This is the low front of a patrol robot, spanning two upright side plates and carrying its touch and drop sensors. Measure f forward from mid-wheelbase and z from the floor.

The side plates' outer faces run from x = ±235 at f 652 to ±315 at f 527; they are 2 mm thick. A 460 × 44 contact edge at z 280 and a 500 × 26 rubbing strip at z 240 seat at f 622, each on M5 screws at x = 0 and ±200. The edge's lead, in a 9 mm boot, leaves at x = 60. Two drop sensors sit behind a face at f 652, at x = ±172, z 191, on M5 screws 50 apart; each needs a 22 mm beam straight down at f 630.

The front wheels, 300 mm across, are at f 380, and the robot must enter a 25° ramp. Skins begin above z 345, and hull fittings end at f 520. Outdoors, 60 a year.

Two seats at different depths and a ramp below give the profile, and one sheet can follow it. I use 2 mm DC01, laser-cut and bent six times into seven flat facets, then welded between the side plates and coated. Steel suits a panel that takes the knocks.

The front face at f 622 is 81 high and holds edge and strip one above the other. Below it the sheet steps out to f 652 for the drop sensors, then slopes back under to f 570 at z 82. At a ramp's foot the 25° surface reaches z 73.1 there, so on rigid tyres it clears by 8.9 mm. But the robot weighs up to 250 kg, or some 610 N on each wheel, and that squashes a rubber tyre of this size by about 3 mm once the ramp carries it, which leaves some 5.6 mm. A corner at f 586 would have only 1.4 mm on rigid tyres, and on squashed ones it would scrape the ramp by some 2 mm. The same goes for the side plates, so I ask their designer to bring their lower corner back by 16 mm, from f 586 to f 570, to match the sheet.

That underside leans 49° from level, so an upright 22 mm beam needs a slot 36 mm long in it. The screw holes are 5.5, and the edge's boot passes a 10 mm hole. The top shelf, at z 340, stays 5 under the skins.

The model, in FreeCAD:

```python
"""Nose. The origin is on the floor at mid-wheelbase, and forward is -Y, so y = -f."""

import math
import FreeCAD as App
import Part
from FreeCAD import Vector

SKIN = 2
SKIN_R = 3
SKIRT_X = 315
NOSE_Y = -652
NOSE_X = 235
CHEEK_Y = -527
NOSE_LINE = [(-545, 340), (-605, 340), (-622, 303), (-622, 222), (NOSE_Y, 205), (NOSE_Y, 176), (-570, 82), (-545, 82)]  # it clears the foot of a 25 degree ramp by 5.6 on tyres squashed by 3
EDGE_Z = 280
STRIP_Z = 240
DROP_X, DROP_PITCH, DROP_Z = 172, 50, 191
CLEAR = {3: 3.4, 4: 4.5, 5: 5.5, 6: 6.6, 8: 9, 10: 11, 12: 13}


def cos(angle):
    return math.cos(math.radians(angle))


def tan(angle):
    return math.tan(math.radians(angle))


def grid(xs, ys):
    return [(x, y) for x in xs for y in ys]


def both(value, middle=0):
    return (middle - value, middle + value)


def slot(length, width, depth):
    """A round-ended keyway along Y, centred on the origin."""
    r, s = width / 2, (length - width) / 2
    wire = Part.Wire([
        Part.LineSegment(Vector(r, -s, 0), Vector(r, s, 0)).toShape(),
        Part.Arc(Vector(r, s, 0), Vector(0, s + r, 0), Vector(-r, s, 0)).toShape(),
        Part.LineSegment(Vector(-r, s, 0), Vector(-r, -s, 0)).toShape(),
        Part.Arc(Vector(-r, -s, 0), Vector(0, -s - r, 0), Vector(r, -s, 0)).toShape(),
    ])
    body = Part.Face(wire).extrude(Vector(0, 0, depth))
    return body.translated(Vector(0, 0, -depth / 2))


def half_width(y):
    """From the middle to the inner side of the cheek's skin."""
    run, rise = CHEEK_Y - NOSE_Y, SKIRT_X - NOSE_X
    return NOSE_X + ((y - NOSE_Y) * rise - SKIN * math.hypot(run, rise)) / run


def polygon(points):
    return Part.Face(Part.makePolygon(points + points[:1]))


def folded(line, t=SKIN, r=SKIN_R, relief=0):
    """Flat facets between the cheeks, joined by bends. The line is the show side.
    The bends end short of the edges by relief."""
    corners = [Vector(0, y, z) for y, z in line]
    ways = [(b - a).normalize() for a, b in zip(corners, corners[1:])]
    normals = [Vector(0, way.z, -way.y) for way in ways]
    angles = [math.degrees(math.atan2(n.cross(m).x, n.dot(m))) for n, m in zip(normals, normals[1:])]
    back = [0] + [(r + t * (angle > 0)) * tan(abs(angle) / 2) for angle in angles] + [0]
    starts = [corners[i] + way * back[i] for i, way in enumerate(ways)]
    ends = [corners[i + 1] - way * back[i + 1] for i, way in enumerate(ways)]

    pieces = []
    for a, b, n in zip(starts, ends, normals):
        xa, xb = Vector(half_width(a.y), 0, 0), Vector(half_width(b.y), 0, 0)
        pieces.append(polygon([a - xa, a + xa, b + xb, b - xb]).extrude(n * -t))
    for i, angle in enumerate(angles):
        a, n = ends[i], normals[i]
        x = Vector(min(half_width(a.y), half_width(starts[i + 1].y)) - relief, 0, 0)
        section = polygon([a + x, a - x, a - x - n * t, a + x - n * t])
        if angle > 0:
            pieces.append(section.revolve(a - n * (r + t), Vector(1, 0, 0), angle))
        else:
            pieces.append(section.revolve(a + n * r, Vector(-1, 0, 0), -angle))
    return pieces[0].multiFuse(pieces[1:]).removeSplitter()


def pierce(y, points, d, t=SKIN):
    """Round holes, at x and z, through the upright sheet whose front is at y."""
    return [Part.makeCylinder(d / 2, t + 2, Vector(x, y - 1, z), Vector(0, 1, 0)) for x, z in points]


def upright_hole(x, y, d, t):
    """A hole, square to the sloping sheet, that lets an upright round through."""
    (y0, z0), (y1, z1) = NOSE_LINE[5:7]
    slope = math.degrees(math.atan2(z0 - z1, y1 - y0))
    middle = Vector(x, y, z0 - (y - y0) * tan(slope) + t / 2 / cos(slope))
    hole = slot(d / cos(slope) + t * tan(slope) + 0.16, d + 0.16, 2 * t)
    hole.Placement = App.Placement(middle, App.Rotation(Vector(1, 0, 0), -slope)) * hole.Placement
    return hole


DROP_BOLTS = grid([x for middle in both(DROP_X) for x in both(DROP_PITCH / 2, middle)], [DROP_Z])
EDGE_BOLTS = grid((-200, 0, 200), (EDGE_Z, STRIP_Z))
EDGE_LEAD_X = 60
DROP_EYE = 22
DROP_BEAM = 22


def make_nose():
    edge_y = NOSE_LINE[2][0]
    cuts = pierce(NOSE_Y, DROP_BOLTS, CLEAR[5])
    cuts += pierce(edge_y, EDGE_BOLTS, CLEAR[5])
    cuts += pierce(edge_y, [(EDGE_LEAD_X, EDGE_Z)], 10)
    for x in both(DROP_X):
        cuts.append(upright_hole(x, NOSE_Y + DROP_EYE, DROP_BEAM, SKIN))  # the drop sensors look straight down through these
    return folded(NOSE_LINE, relief=1.5).cut(cuts)


result = make_nose()
Part.show(result)
```
